Design the toothed wheel that drives a rubber track on a slope mower; there are two per machine and 600 a year.

The track has steel cores at 60 mm pitch, measured along its cord, which lies 7.5 mm outside the track's inner face. Between the cores are windows 34 mm long and 17 mm wide, right through a band 14 mm thick. Guide horns stand inward between one window and the next, in two rows 22 mm apart between their inner faces. The wheel sits on a steel hub of 50 mm outside diameter, centred on the track. We want ten teeth.

Peak torque is 130 N m, and one tooth may have to take it alone. Sand, mud and grit run through the mesh all day.

Ten teeth at 60 mm pitch put the cord on a radius of 95.5 mm. Subtracting 7.5 gives a body radius of 88 mm, on which the track's inner face rides.

Peak pull is 130 / 0.0955 = 1,360 N. On a tooth root about 26 mm wide and 15 mm thick that bends with only 6 N/mm², so wear decides the material, not strength. I take 450 HB wear plate, laser-cut to the finished tooth form with no machining afterwards.

The 15 mm thickness leaves 1 mm each side in the window and 3.5 mm to each horn. Teeth stand 15 mm high, right through the band, and taper to 12 mm with rounded tips so they enter and leave freely.

The bore is 50.3 mm, to slip over the hub for welding; this steel needs preheating for that. Five 34 mm holes save about half a kilogram.

CAD program (build123d, mm):

```python
"""Sprocket."""

from math import cos, radians, sin
from build123d import *

def polar(centre, radius, angle):
    return (centre[0] + radius * cos(radians(angle)), centre[1] + radius * sin(radians(angle)))


CUT_PLAY = 0.3  # of a laser-cut hole on what is set into it
SPROCKET_R = 88
SPROCKET_T = 15
TEETH = 10
TOOTH_H = 15
SPROCKET_HUB_D = 50


def rounded(corners):
    """A face through corners (x, y) or (x, y, radius)."""
    clockwise = sum(a[0] * b[1] - a[1] * b[0] for a, b in zip(corners, corners[1:] + corners[:1])) < 0
    with BuildSketch(mode=Mode.PRIVATE) as sketch:
        with BuildLine():
            Polyline([c[:2] for c in corners[::-1 if clockwise else 1]], close=True)
        make_face()
        for x, y, radius in (c for c in corners if len(c) == 3):
            fillet(sketch.vertices().sort_by_distance((x, y, 0))[0], radius)
    return sketch.sketch.face()


def holes(places, d):
    """Round holes in the sketch that is open."""
    add([Pos(x, y) * Face(Wire.make_circle(d / 2)) for x, y in places], mode=Mode.SUBTRACT)


with BuildPart() as part:
    with BuildSketch():
        Circle(SPROCKET_R)
        with PolarLocations(SPROCKET_R, TEETH):
            add(rounded([(-4, -15), (TOOTH_H, -6, 4), (TOOTH_H, 6, 4), (-4, 15)]))
        holes([(0, 0)], SPROCKET_HUB_D + CUT_PLAY)
        holes([polar((0, 0), 57, 72 * k) for k in range(5)], 34)
    extrude(amount=SPROCKET_T)

result = part.part
```
